Three small motors in a toy robot each need a pinion; that makes 600,000 a year.

Measure along the shaft from the motor's face. The shaft is 1.5 mm thick and ends at 4.3 mm. From 1.6 to 3.8 mm it has a straight knurl, 1.57 mm across. The motor's boss ends at 0.6 mm, and on two motors a fixed cover begins at 4.3 mm. The hole round the pinion is 7.3 mm wide.

It drives a gear of module 0.5, 32 teeth, 20° and profile shift −0.3, at a centre distance of 10.5 mm. Those teeth lie between 1.8 and 4.0 mm on two motors and between 1.5 and 4.7 mm on the third.

The motor turns at up to 14,000 rpm and gives 2 N mm when stalled. Noise should be low, and the pinion is pressed on by hand.

Centre distance and mating gear leave 10 teeth. With so few, the tool would cut into the roots, so the profile is shifted by +0.3, which reduces this and matches the mate's −0.3. The tips are 6.3 mm across and clear the hole by 0.5 mm.

Acetal runs quietly against plastic gears. The tooth force is only 2 / 2.5 = 0.8 N, so metal isn't needed, and moulding gives finished teeth at this volume.

The pinion is 2.8 mm wide. Set 1 mm from the face of the first two motors, it clears the boss by 0.4 mm and the cover by 0.5 mm, and still meshes over 2 mm.

The bore is 1.48 mm. The plain shaft presses lightly and the knurl bites in by about 0.09 mm on the diameter, which carries the torque without a flat or glue. About 1.3 mm of material remains between bore and tooth roots. A 0.2 mm chamfer at one end of the bore leads the shaft in.

The part in OpenSCAD (millimetres):

```openscad
/*
Pinion.

z runs along the shaft, away from the motor. z = 0 is the pinion's chamfered end, 1 mm from the motor's face on the first two motors.
*/

$fn = 96;
eps = 0.01;

MODULE = 0.5;
SHIFT = 0.3;
PINION_BACKLASH = 0.04;
PINION_Z = 10;
IDLER_W = 2.8;
GRIP = 0.01;  // interference of a moulded bore on a steel pin, as a share of its diameter; the pinion's bore takes 1.5 times this
MOTOR_SHAFT_D = 1.5;

function polar(r, angle) = r * [cos(angle), sin(angle)];

// Points on the arc from a through b to c.
function arc(a, b, c, steps = 8) =
    let (
        u = b - a,
        v = c - a,
        centre = a + [v.y * (u * u) - u.y * (v * v), u.x * (v * v) - v.x * (u * u)] / (2 * cross(u, v)),
        from = a - centre,
        to = c - centre,
        start = atan2(from.y, from.x),
        sweep = atan2(cross(from, to), from * to)
    )
    [for (i = [0:steps]) centre + polar(norm(from), start + sweep * i / steps)];

// A pin hole from its mouth at z = 0, with a lead-in chamfer.
module bore(d, depth, lead) {
    translate([0, 0, -eps])
        cylinder(d = d, h = depth + 2 * eps);
    translate([0, 0, -eps])
        cylinder(r1 = d / 2 + lead + eps, r2 = d / 2, h = lead + eps);
}

// An involute gear's face, with a tooth on +x.
module teeth(count, shift, addendum = 1, backlash = 0) {
    pitch = MODULE * count / 2;
    angle = 20;
    base = pitch * cos(angle);
    root = pitch + MODULE * (shift - 1.25);
    tip = pitch + MODULE * (shift + addendum);
    thick = MODULE * (PI / 2 + 2 * shift * tan(angle)) - backlash;

    function half(r) =
        let (roll = acos(min(base / r, 1)))
        (thick / (2 * pitch) + tan(angle) - tan(roll)) * 180 / PI - angle + roll;

    low = max(base, root + 0.12);
    mid = (low + tip) / 2;
    foot = half(low) + 0.06 / root * 180 / PI;

    polygon([
        for (k = [0:count - 1])
            let (a = 360 * k / count)
            each concat(
                [polar(root, a - foot)],
                arc(polar(low, a - half(low)), polar(mid, a - half(mid)), polar(tip, a - half(tip))),
                arc(polar(tip, a + half(tip)), polar(mid, a + half(mid)), polar(low, a + half(low))),
                [polar(root, a + foot)]
            )
    ]);
}

module pinion() {
    difference() {
        linear_extrude(height = IDLER_W)
            teeth(PINION_Z, SHIFT, backlash = PINION_BACKLASH);
        bore(MOTOR_SHAFT_D * (1 - 1.5 * GRIP), IDLER_W, 0.2);
    }
}

pinion();
```
